Design the stem that carries the handle's turn down to a tap's ball. Heights are above the ball's centre.

- Ball: 16.5 mm, with a slot 3.1 mm wide, floor at 5.55.
- Body: 12.2 mm recess up to a shoulder at 9.6, a lead-in that narrows from 9.8 mm there, then a 9 mm bore from 10.3 to 17.7. The stem goes in from below, upright, through a 16.9 mm hole. Water must never push it out.
- Seals: two O-rings, 6.5 x 1.5 mm.
- Handle: rests on the stem's top at 21.8. Its socket, from 17.9 up, is 9.08 mm round with flats 6.66 mm apart, closing to 6.52 at the top. The flats lie in line with the ball's slot. An M3 screw reaches down to 15.

Loads: 25 bar from below, 1.5 N m of turning (5 N m if the ball has seized), and 150 N leant on the handle 24.7 mm off the axis. 100,000 a year, greased, in water.

A collar below the shoulder makes the stem blowout-proof without a further piece. At 11.8 mm it bears on 34 mm², so the 159 N at 25 bar makes 4.7 MPa.

The stem is turned from brass CW617N; tongue and flats are milled. It is 16 mm long, which leaves 0.14 mm when it passes upright through the hole.

- The tongue is 3 mm wide and 9.5 mm long, with its foot at 5.8. Its ends bite only 0.9 mm, so 5 N m may mark them.
- The shaft is 8.92 mm. Grooves 6.5 mm in diameter, at 12 and 15.3, squeeze the O-rings 17%.
- Flats 6.5 mm apart fit the socket closely at its top. The top face gives the handle 40 mm².
- The M3 thread is 8.8 mm deep for 6.8 mm of screw.

The upper groove, with the tapped hole inside it, is the weak section. Leaning on the handle bends it by about 3 N m, or 117 MPa. That wants a test.

CAD program (CadQuery, mm):

```python
"""Stem. The tongue and the flats for the handle both run along x."""

import cadquery as cq

NECK_TOP = 17.7
STEM_D, STEM_FOOT, STEM_TOP, TONGUE_D, TONGUE_W = 8.92, 5.8, 21.8, 9.5, 3  # short enough to go upright through the chamber
STEM_COLLAR_D, STEM_COLLAR_FOOT, STEM_COLLAR_TOP = 11.8, 8.4, 9.55  # the greased collar bears the water's thrust
FLATS_AF, STEM_EDGE = 6.5, 0.2  # the handle sits on the stem's broad top face
STEM_RING_ID = 6.5
STEM_GROOVE_W = 2
STEM_GROOVES = (12, 15.3)
SCREW_D = 3
SCREW_PITCH = 0.5
TAP_DEPTH = 8.8
TAP_DRILL_DEPTH = 10.3


def turned(rows):
    """A solid of revolution about z from rows of (diameter, z)."""
    return (
        cq.Workplane("XZ")
        .polyline([(d / 2, z) for d, z in rows])
        .close()
        .revolve(360, (0, 0, 0), (0, 1, 0))
    )


stem = turned([(0, STEM_FOOT), (TONGUE_D, STEM_FOOT), (TONGUE_D, STEM_COLLAR_FOOT), (STEM_COLLAR_D, STEM_COLLAR_FOOT), (STEM_COLLAR_D, STEM_COLLAR_TOP),
               (STEM_D, STEM_COLLAR_TOP), (STEM_D, STEM_TOP - STEM_EDGE), (STEM_D - 2 * STEM_EDGE, STEM_TOP), (0, STEM_TOP)])

for z in STEM_GROOVES:
    stem = stem.cut(
        cq.Workplane("XY", origin=(0, 0, z))
        .circle(STEM_D)
        .circle(STEM_RING_ID / 2)
        .extrude(STEM_GROOVE_W / 2, both=True)
    )

for width, z0, z1 in (TONGUE_W, STEM_FOOT, STEM_COLLAR_FOOT), (FLATS_AF, NECK_TOP, STEM_TOP):
    y = (width + STEM_D) / 2
    stem = stem.cut(
        cq.Workplane("XY", origin=(0, 0, z0))
        .pushPoints([(0, -y), (0, y)])
        .rect(2 * STEM_D, STEM_D)
        .extrude(z1 - z0)
    )

stem = stem.faces(">Z").workplane(origin=(0, 0, STEM_TOP)).hole(SCREW_D, TAP_DEPTH)
stem = stem.faces(">Z").workplane(origin=(0, 0, STEM_TOP)).hole(SCREW_D - SCREW_PITCH, TAP_DRILL_DEPTH)

result = stem
```
